Between a strain wave gear and its servo motor, one part must close the gear's grease room and carry the front of the rotor. Axial sizes run from the gear's face, z = 0, toward the motor.

- Gear: 110 mm outside, with a centring nose 90 mm across and 2 mm high; O-ring 86 × 1.5 mm round the joint.
- Motor case: face at z = 9, 110 mm flange, 85 mm bore.
- Sixteen M5 screws, evenly spaced from 0° on a 100 mm circle, pass from motor to gear. Two M4 screws on the same circle, at 101.25° and 281.25°, hold the motor together on the bench.
- Rotor journal 30 mm: ball bearing 30 × 42 × 7 at z = 10 to 17, lip seal 30 × 42 × 5 on the gear's side of it.
- Stator windings start at z = 13, 55 mm inside diameter.
- Runs up to 40 K above room temperature, at 3000 rpm.
- 400 a year.

Every mating face is round and about one axis, so this is a turned piece, in 6061-T6 to save mass.

The gear's side has a 90 mm recess, 3.15 mm deep. The nose fills 2 mm of it and leaves 1.15 mm, which squeezes the 1.5 mm O-ring by 23%. On the motor's side a pilot of 84.97 mm, 3 mm long, centres the case.

Seal and bearing go in from opposite sides, against a 1 mm lip of 38 mm bore. The seal can then be pressed in without passing the bearing's seat. A boss 50 mm across carries the bearing and reaches 4 mm into the windings, 2.5 mm clear of them, which keeps the motor short.

The bearing's seat is 41.98 mm. At 40 K, aluminium outgrows the steel ring by 42 × 11.6 × 10⁻⁶ × 40 = 0.02 mm, which uses up that grip, so retaining compound goes in as well. The two M4 holes are threaded through the 9 mm flange.

The part in FreeCAD (millimetres):

```python
"""Large motor adapter. The gear's face, z = 0 in the brief, lies at z = 70 here."""

import math
import FreeCAD as App
import Part
from FreeCAD import Vector

EDGE = 0.5  # lead-in chamfer
SLIP = 0.03  # a pilot's clearance, and a dowel's in the piece that comes off it
TIGHT = 0.02  # a press fit's interference
CLEAR = {3: 3.4, 4: 4.5, 5: 5.5, 6: 6.6, 8: 9, 10: 11}
FLANGE_DISC = 8
GEAR_NOSE = 2
ADAPTER = 9
ADAPTER_PILOT = 3
MOTOR_BEARING = 7
GROOVE = 1.15

# base and elbow: size 32 strain wave set, 85 x 30 motor
bearing_width = 15
web, ring = 8, 18
gear, gear_pilot, gear_circle, gear_width = 110, 90, 100, 20
gear_screw, gear_bolts = 5, 16
stator, motor_screw = 85, 4
journal_bearing = 42

bearing_z = FLANGE_DISC + 1
web_z = bearing_z + bearing_width
ring_z = web_z + web
gear_z = ring_z + ring
adapter_z = gear_z + gear_width
motor_z = adapter_z + ADAPTER
front_z = motor_z + 1


def steps(z, *lands):
    """(radius, z) corners of a stepped surface from z upward; a land is (diameter, z at its end)."""
    corners = []
    for d, end in lands:
        corners += [(d / 2, z), (d / 2, end)]
        z = end
    return corners


def profile(outside, inside, edge=EDGE):
    """The closed half section of a round piece, with its square outer corners chamfered."""
    loop, corners = outside + inside[::-1], []
    for before, here, after in zip(loop[-1:] + loop, loop, loop[1:] + loop[:1]):
        corner = Vector(here[0], here[1], 0)
        come = corner - Vector(before[0], before[1], 0)
        go = Vector(after[0], after[1], 0) - corner
        come_length, go_length = come.Length, go.Length
        come.normalize()
        go.normalize()
        if come.cross(go).z > 0.99 and min(come_length, go_length) > 0.2:
            c = min(edge, 0.4 * come_length, 0.4 * go_length)
            corners += [(p.x, p.y) for p in (corner - come * c, corner + go * c)]
        else:
            corners.append(here)
    return corners


def half_section(corners):
    points = [Vector(r, 0, z) for r, z in corners]
    return Part.Face(Part.makePolygon(points + points[:1]))


def polar(radius, angle):
    return radius * math.cos(math.radians(angle)), radius * math.sin(math.radians(angle))


def circle_of(d, count, start=0):
    return [polar(d / 2, start + 360 * k / count) for k in range(count)]


def adapter_profile():
    """The input seal goes in from the gear's side, and the front bearing from the motor's."""
    end, seat = front_z + MOTOR_BEARING, journal_bearing - TIGHT
    inside = steps(adapter_z, (gear_pilot, adapter_z + GEAR_NOSE + GROOVE), (journal_bearing, motor_z), (journal_bearing - 4, front_z), (seat, end))
    return profile(steps(adapter_z, (gear, motor_z), (stator - SLIP, motor_z + ADAPTER_PILOT), (journal_bearing + 8, end)), inside)


def adapter_holes():
    gear_places = circle_of(gear_circle, gear_bolts)
    motor_screw_places = circle_of(gear_circle, 2, 90 + 180 / gear_bolts)
    return ([Part.makeCylinder(CLEAR[gear_screw] / 2, ADAPTER, Vector(x, y, adapter_z)) for x, y in gear_places]
            + [Part.makeCylinder(motor_screw / 2, ADAPTER, Vector(x, y, adapter_z)) for x, y in motor_screw_places])


part = half_section(adapter_profile()).revolve(Vector(0, 0, 0), Vector(0, 0, 1), 360)

result = part.cut(adapter_holes())
Part.show(result)
```
